- The job: stop a thin steel shelf deck from dishing under equipment. Two are used per shelf, 8,000 a year.
- Load: 278 N, evenly spread along a 460 mm span. Sag should stay under 1.5 mm.
- Datum: the deck's underside, at the middle of the rib's own band.
- The deck is 1.5 mm mild steel. The band is solid, 17 mm wide, and runs the full width between two rows of vents.
- Side flanges: inner faces 230 mm each way from the middle, with a 1.5 mm inside radius where they meet the deck.
- Below the deck there is 20.5 mm to the shelf's lower edge.
- Air must still rise through the vents on both sides, and the deck's top must stay smooth.
- Indoors, 0 to 45 °C.

Depth does the work here, so I fold a Z from 1.2 mm S235 strip: a 16 mm top flange, 12 mm overall depth and a 10 mm foot. Acting with the 17 mm band of deck, it has a second moment of about 1,500 mm⁴. Under 278 N it sags about 1.1 mm, with some 96 MPa at the foot against a yield of 235 MPa.

The top flange stays inside the band and covers no vent. Its 13.6 mm flat takes spot welds, which leave the deck smooth under a flat electrode. The foot turns away from the flange, so the lower electrode has a clear approach. It does reach under the next row of vents, but 10.8 mm down, where air passes round it.

At 455 mm long, the rib stops 2.5 mm short of each side flange and clears the bend radius. The blank is a plain rectangle, cropped from coil without scrap and folded twice.

CAD program (CadQuery, mm):

```python
"""Rib."""

import cadquery as cq

# Shelf above the rib: its folded tray sets the rib's length
WIDTH = 463
SHEET = 1.5
BEND_R = SHEET  # inside radius
OUTER_R = BEND_R + SHEET
RELIEF_R = 1  # round end of each open corner, just past the bends
CORNER_GAP = OUTER_R + RELIEF_R  # from a flange's end to the outside of its neighbour
# Rib
RIB_SHEET = 1.2
RIB_BEND_R = RIB_SHEET
RIB_L = WIDTH - 2 * CORNER_GAP
RIB_TOP = 16  # the flange that lies on the deck
RIB_H = 12
RIB_FOOT = 10

half = RIB_SHEET / 2
web_y, foot_z = RIB_TOP / 2 - half, half - RIB_H

# Top flange, web and foot
rib = (
    cq.Workplane("YZ")
    .polyline([
        (-RIB_TOP / 2, 0),
        (web_y + half, 0),
        (web_y + half, foot_z + half),
        (web_y - half + RIB_FOOT, foot_z + half),
        (web_y - half + RIB_FOOT, foot_z - half),
        (web_y - half, foot_z - half),
        (web_y - half, -RIB_SHEET),
        (-RIB_TOP / 2, -RIB_SHEET),
    ])
    .close()
    .extrude(RIB_L / 2, both=True)
)

# Inside of the two bends, then the outside
rib = rib.edges(
    cq.selectors.NearestToPointSelector((0, web_y - half, -RIB_SHEET))
    + cq.selectors.NearestToPointSelector((0, web_y + half, foot_z + half))
).fillet(RIB_BEND_R)
rib = rib.edges(
    cq.selectors.NearestToPointSelector((0, web_y + half, 0))
    + cq.selectors.NearestToPointSelector((0, web_y - half, foot_z - half))
).fillet(RIB_BEND_R + RIB_SHEET)

result = rib
```
